We need the moving contact piece of a double-break switch pole: 4 A continuous, short-circuit current for a few milliseconds.

Datum is the axis of the spring that pushes it up; y runs along the pole. It carries two silver-nickel tips, 3.4 mm across, on top at y ±15, which meet fixed tips above. The spring, 5.5 mm outside and 4.7 inside, gives 2.1 N when closed and must stay centred. A pusher 6.4 (x) by 2 mm (y) presses down on the middle to open it. In a fault a 1.9 mm rod strikes it from above at y 6.

It travels 3.7 mm in a chamber 11.8 mm wide. Its only guides are pairs of ribs on the two side walls, standing in to x ±4.6, with 6.2 mm between the ribs of a pair, centred on y 0. Arc plates start at y ±20.2. 1.5 million a year.

Current and brazing both point to copper, and a flat piece at 1.5 million a year is a stamping. At 1 mm thick, the arms are 4.4 mm wide: 4.4 mm², or 0.9 A/mm² at 4 A. They are wide enough for the 3.4 mm tips. Each tip takes half the spring's force, about 1 N, which gives 1.03 x 10.4 / 0.73 = 15 MPa where the arm meets the wide middle.

That middle does the guiding. It is 11.4 mm across and 5.8 mm long, so it runs between the ribs and walls with 0.2 mm play on every side. The arms pass inside the ribs.

A half-sheared pip, 4 mm across and 0.5 mm high, centres the spring without another part. The hollow it leaves on top is narrower than the 6.4 mm pusher, which therefore bears on flat metal. The arms end at y ±17.2, beyond the tips and short of the arc plates.

The part in OpenSCAD (millimetres):

```openscad
// Bridge.

$fn = 96;

bridge_t = 1;
bridge_pip = [4, 0.5];  // diameter, height
bridge_r = 0.5;
eps = 0.01;

function mirrored(half) =
    concat(half, [for (i = [len(half) - 1 : -1 : 0]) [-half[i][0], half[i][1]]]);

bridge_outline = mirrored([
    [2.2, -17.2], [2.2, -4.6], [3.9, -2.9], [5.7, -2.9],
    [5.7, 2.9], [3.9, 2.9], [2.2, 4.6], [2.2, 17.2]
]);

// Rounds the inner corners, then the outer ones.
module rounded(r) {
    offset(r = r) offset(delta = -r)
        offset(r = -r) offset(delta = r)
            children();
}

module bridge() {
    difference() {
        union() {
            linear_extrude(height = bridge_t)
                rounded(bridge_r)
                    polygon(bridge_outline);
            translate([0, 0, -bridge_pip[1]])
                cylinder(d = bridge_pip[0], h = bridge_pip[1] + eps);
        }
        translate([0, 0, bridge_t - bridge_pip[1]])
            cylinder(d = bridge_pip[0], h = bridge_pip[1] + eps);
    }
}

bridge();
```
